Design the right control surface of a survey drone's wing; it swings 20° up and down. Measure from the inner end of its hinge line, outward along the hinge and aft from it. The wing leaves a gap from −2 to 447 mm along, with a hollow round the hinge whose radius falls from 8.9 to 5.1 mm. The wing's trailing edge lies 70 mm aft at the inner end and 30 mm at the outer, and is 3.7 to 2.6 mm thick. Four bought hinges sit 25, 120, 271 and 420 mm along, each with an eye 4.4 mm across and a leg of 3 × 20 mm to either side. A 2 mm lever plate, bonded in at 104 mm, fills 4 to 22 mm aft and reaches 2 mm above the hinge line; its rod pulls with up to 26 N, 19 mm below. Air load is 0.12 N m. It works outdoors, 40 a year.

The surface has to seal its gap without rubbing, and weigh little. It is sintered in PA12, standing along the hinge, as a hollow body with a 0.8 mm skin and four thin ribs.

It is 445 mm long, which leaves 2 mm at each end. Its nose is a half-round about the hinge, 8.1 mm in radius at the inner end and 4.3 mm at the outer. Because it turns about its own centre, the gap to the wing stays 0.8 mm at every angle.

At each hinge a pocket opens forward by about 34° to each side, so the fixed leg stays free at 20°. The moving leg is glued into a 3.3 mm bore that opens into the hollow 17 mm aft of the hinge line, so the leg's last 3 mm stand free.

The lever's slot is 18.4 × 2.3 mm and opens downward. Solid nylon round it spreads the rod's 26 N into both skins.

Powder leaves through 4.4 mm holes in the ends and along the nose, where the wing hides them.

The part in CadQuery (millimetres):

```python
"""Right elevon."""

import math
import cadquery as cq

WALL = 0.8
GAP = 0.2  # between printed pieces
BOND = 0.3  # play of a bonded seat, on the diameter
WING = ((0, 174, 517, 44, 4), (600, 645, 87, 10, 2.5))
HINGE_X, HINGE_Y, HINGE_SWEEP = 630, 130, math.radians(9)
ELEVON_L = 445
HINGES = (25, 120, 271, 420)
HINGE_LEG_D = 3
HINGE_LEG_L = 20
HINGE_EYE = 4.4
SERVO_STATION = 90
ARM_TOP = 15
HORN_T = 2
HORN_TAB = (4, 22)
HORN_TOP = 2
HORN_STATION = SERVO_STATION + ARM_TOP - HORN_T / 2
HINGE = cq.Plane((HINGE_X, HINGE_Y, 0), (math.cos(HINGE_SWEEP), -math.sin(HINGE_SWEEP), 0), (0, 0, 1))


def across(y):
    """A sketch plane across the span: its x is the chord, its y is up, it faces inward."""
    return cq.Workplane("XZ", origin=(0, y, 0))


def row_at(rows, y):
    """Leading edge, chord, thickness and trailing edge's thickness at a span."""
    return [a + (b - a) * y / rows[1][0] for a, b in zip(rows[0][1:], rows[1][1:])]


def skin_point(rows, y, share):
    """The upper skin at a share of the chord: a NACA four-digit section with a blunt end."""
    nose, chord, thick, edge = row_at(rows, y)
    naca = 0.2969 * share**0.5 - 0.126 * share - 0.3516 * share**2 + 0.2843 * share**3 - 0.1036 * share**4
    return cq.Vector(nose + chord * share, y, 5 * thick * naca + edge / 2 * share)


def half_depth(x, y):
    nose, chord, *_ = row_at(WING, y)
    return skin_point(WING, y, min(max((x - nose) / chord, 0), 1)).z


def hinge_section(station):
    """Nose radius, chord and trailing edge's half thickness of the elevon."""
    point = HINGE.toWorldCoords((0, station, 0))
    behind = [sum(row_at(WING, y)[:2]) for y in (point.y, point.y + 1)]
    chord = (behind[0] - point.x) / (HINGE.xDir.x - HINGE.xDir.y * (behind[1] - behind[0]))
    return half_depth(point.x, point.y), chord, row_at(WING, point.y)[3] / 2


def elevon_solid(inset):
    sections = []
    for station in (inset, ELEVON_L - inset):
        nose, chord, edge = (size - inset for size in hinge_section(station))
        angles = [math.radians(angle) for angle in range(0, 181, 15)]
        section = (
            across(station)
            .spline([(-nose * math.sin(a), nose * math.cos(a)) for a in angles])  # round about the hinge, so the cove's gap stays even through the throw
            .lineTo(chord, -edge)
            .lineTo(chord, edge)
            .close()
        )
        sections.append(section.val())
    return cq.Workplane(obj=cq.Solid.makeLoft(sections, True))


def make_right_elevon():
    """Its origin is the inner end of the hinge"""
    eye, legs = HINGE_EYE / 2 + BOND, [(station, 0) for station in HINGES]
    ribs = (55, 204, 330, 390)

    room = elevon_solid(WALL + 0.02)
    for station in ribs:
        quarter = hinge_section(station)[1] / 4
        room = room.cut(
            across(station)
            .rect(160, 30)
            .moveTo(quarter, 0)
            .slot2D(quarter, 4.2)
            .extrude(WALL / 2, both=True)
        )
    # seats of the hinges
    room = (
        room.cut(cq.Workplane("YZ", origin=(eye + 1, 0, 0)).pushPoints(legs).rect(2 * eye + 2.6, 30).extrude(-20))
        .cut(cq.Workplane("YZ").pushPoints(legs).circle(HINGE_LEG_D / 2 + 1).extrude(HINGE_LEG_L - 3))
        .cut(cq.Workplane("YZ").pushPoints(legs).rect(WALL, 30).extrude(HINGE_LEG_L - 4))
    )
    room = room.cut(
        cq.Workplane("XY").box(40, HORN_T + 3, 30).translate((HORN_TAB[1] + 2 - 40 / 2, HORN_STATION, 0))
    )

    elevon = elevon_solid(0).cut(room)
    for station in HINGES:  # the hinge's fixed leg swings in this pocket
        elevon = elevon.cut(
            across(station)
            .polyline([(eye, -eye), (eye, eye), (-1.5, eye), (-12, eye + 7), (-12, -eye - 7), (-1.5, -eye)])
            .close()
            .extrude(eye + BOND, both=True)
        )
    elevon = elevon.cut(
        cq.Workplane("YZ").pushPoints(legs).circle((HINGE_LEG_D + BOND) / 2).extrude(HINGE_LEG_L + 0.5)
    )
    elevon = elevon.cut(
        cq.Workplane("XY", origin=(sum(HORN_TAB) / 2, HORN_STATION, HORN_TOP))
        .rect(HORN_TAB[1] - HORN_TAB[0] + 2 * GAP, HORN_T + BOND)
        .extrude(-20)
    )
    for station, x in ((0, 14), (ELEVON_L, 7)):  # the powder runs out at the ends and the nose
        elevon = elevon.cut(across(station).moveTo(x, 0).circle(2.2).extrude(2, both=True))
    for station in (42, 80, 150, 180, 240, 300, 360, 404):
        nose = hinge_section(station)[0]
        elevon = elevon.cut(
            cq.Workplane("YZ", origin=(-nose, station, 0)).circle(2.2).extrude(2, both=True)
        )
    return elevon


result = make_right_elevon()
```
